Before the battery leaves the assembly bench, its cells' live poles must be shut in from above, and stay so while it is lowered and bolted into the robot. Design that cover.

It rests on the top flanges of two steel end plates, 250 mm above the tray's floor. The flanges start 298 mm to each side of the pack's middle and reach 353 mm. The highest live part is at 222 mm. The tray is 710 x 414 mm.

Rubber mounts for the electronics stand on the cover, with M6 studs screwed into the flanges 331 mm from the middle lengthways and ±70 mm across. The end plates may sit 2 mm off lengthways.

The pack's hold-down screws lie straight below, at 331 and ±170 mm. They are tightened with the cover on. The battery is 56 V and can feed a fire, so the cover must not. 40 a year.

The cover has to insulate, not feed a flame and span 596 mm between the end plates. A flat sheet of flame-retardant ABS, 3 mm thick, does this. It is cut on a router, as a mould would make no sense for 40 a year, and a laser would melt the edges of ABS and give off toxic fumes, hydrogen cyanide among them.

Simply resting on both flanges, it would sag by about 10 mm under its own weight. The live parts are 28 mm below it, so it stays clear of them.

At 710 x 414 mm it covers the tray's whole plan, with 8 mm corner radii. Four slots of 10.6 x 6.6 mm pass the mounts' studs and allow the end plates' 2 mm of error either way. The mounts clamp the cover, so it needs no screws of its own.

Four 20 mm holes stand over the hold-down screws. A driver reaches them while the poles, further in, stay covered.

CAD program (FreeCAD, mm):

```python
"""Battery cover, about the pack's middle, with x lengthways; z = 0 is its underside, 250 above the tray's floor."""

import FreeCAD as App
import Part
from FreeCAD import Vector

CLEAR = {3: 3.4, 4: 4.5, 5: 5.5, 6: 6.6, 8: 9, 10: 11, 12: 13.5, 16: 17.5, 20: 20.5, 22: 22.5}  # ISO 273 and panel holes
RAIL_X = 331
RAIL_BOLT = 170
TRAY_HALF = 355
TRAY_WIDE = 414
STACK_PLAY = 2
MOUNT_Y = 70
COVER_THICK = 3
DRIVER_HOLE = 20


def panel(x0, x1, y0, y1, radius, thick):
    box = Part.makeBox(x1 - x0, y1 - y0, thick, Vector(x0, y0, 0))
    corners = [e for e in box.Edges if abs(e.CenterOfMass.z - thick / 2) < 1e-6]
    return box.makeFillet(radius, corners)


def slot(length, width, x, y, thick):
    r = width / 2
    h = length / 2 - r
    wire = Part.Wire([
        Part.LineSegment(Vector(x - h, y - r, 0), Vector(x + h, y - r, 0)).toShape(),
        Part.Arc(Vector(x + h, y - r, 0), Vector(x + h + r, y, 0), Vector(x + h, y + r, 0)).toShape(),
        Part.LineSegment(Vector(x + h, y + r, 0), Vector(x - h, y + r, 0)).toShape(),
        Part.Arc(Vector(x - h, y + r, 0), Vector(x - h - r, y, 0), Vector(x - h, y - r, 0)).toShape(),
    ])
    return Part.Face(wire).extrude(Vector(0, 0, thick))


MOUNTS = [(s * RAIL_X, t * MOUNT_Y) for s in (-1, 1) for t in (-1, 1)]

part = panel(-TRAY_HALF, TRAY_HALF, -TRAY_WIDE / 2, TRAY_WIDE / 2, 8, COVER_THICK)
part = part.cut([slot(CLEAR[6] + 2 * STACK_PLAY, CLEAR[6], x, y, COVER_THICK) for x, y in MOUNTS])
part = part.cut([
    Part.makeCylinder(DRIVER_HOLE / 2, COVER_THICK, Vector(s * RAIL_X, t * RAIL_BOLT, 0))
    for s in (-1, 1) for t in (-1, 1)
])

result = part
Part.show(result)
```
